The alternator's welded frame needs a rear end that its bearing bracket can be bolted to. Measure from the shaft's axis and the flywheel housing's face.

The frame's shell is 4.76 mm steel sheet with ten flats. In each half their inner faces lie 247, 234, 216.5, 234 and 247 mm from the axis, at 20, 55, 90, 125 and 160 degrees. The shell can be cut to length.

The bracket seats at 715 mm. It has a spigot of 379.9 mm, 5 mm long, and a 14 mm flange with six M10 x 30 bolts on a 412 mm circle, the first at 0 degrees. It carries the rear bearing, about 1 kN (half of an estimated 200 kg rotor), and the exciter, which has an air gap of only 0.7 mm. Cooling air enters through it within 368 mm diameter.

The stator is wound after the frame is welded. Its end turns are 372 mm across and end at 665 mm. Output is 300 alternators a year.

What matters here is position: with 0.7 mm of air in the exciter, the bracket must sit true to the stator. Welding pulls a frame about, so the ring is only cut to outline by laser first. Face, bore and threads are machined after welding, with the frame set up on the stator's bore.

The plate is S235, which welds to the shell without fuss. Its outline follows the outside of the shell, so the sheet's whole edge has metal behind it.

The finished ring is 18 mm thick. The bolts reach 30 - 14 = 16 mm into it, which is ample for M10, and the threads can run right through.

The bore of 380 mm gives the spigot 0.1 mm of play. It also leaves the end turns, 372 mm across, open to the winder, and clears the air openings. At the nearest flats 221 - 190 = 31 mm of plate remains round it.

CAD program (OpenSCAD, mm):

```openscad
// End ring. Faced, bored and tapped after welding, with the frame set up on the stator's bore, so that the bracket's seat runs true to it.

$fn = 360;

BEND_R = 6;  // inside bend radius for the wrapper's gauge
RING_T = 18;
FRAME_END = 715;
WRAPPER_T = 4.76;
FACETS = [[20, 247], [55, 234], [90, 216.5], [125, 234], [160, 247]];  // inside of half the frame: direction, distance from the shaft
BRACKET_PILOT = 380;
BRACKET_CIRCLE = 412;
BRACKET_BOLTS = 6;

function polar(radius, angle, centre = [0, 0]) = centre + radius * [cos(angle), sin(angle)];

function bolt_circle(diameter, count, start = 0) =
    [for (k = [0 : count - 1]) polar(diameter / 2, start + 360 * k / count)];

// Corners of the frame's upper half, from ridge to ridge; out moves every facet outward.
function frame_line(out = 0) =
    let (
        last = len(FACETS) - 1,
        facets = concat(
            [[-FACETS[0][0], FACETS[0][1]]],
            FACETS,
            [[360 - FACETS[last][0], FACETS[last][1]]]
        )
    )
    [for (k = [0 : len(facets) - 2])
        let (
            a = facets[k][0], p = facets[k][1] + out,
            b = facets[k + 1][0], q = facets[k + 1][1] + out,
            turn = b - a
        )
        polar((q - p * cos(turn)) / sin(turn), a + 90, polar(p, a))];

// Rounded at the bends, sharp at the two ridges.
module frame_outline() {
    upper = frame_line(WRAPPER_T);
    bends = frame_line(-BEND_R);  // centres of the bends
    last = len(upper) - 1;

    hull()
        for (angle = [0, 180])
            rotate(angle) {
                polygon([upper[0], bends[2], upper[last]]);
                for (k = [1 : last - 1])
                    translate(bends[k]) circle(r = BEND_R + WRAPPER_T);
            }
}

start = FRAME_END - RING_T;

translate([start, 0, 0])
    rotate([90, 0, 90])
        linear_extrude(height = RING_T)
            difference() {
                frame_outline();
                circle(d = BRACKET_PILOT);
                for (p = bolt_circle(BRACKET_CIRCLE, BRACKET_BOLTS))
                    translate(p) circle(d = 10);  // tapped M10
            }
```
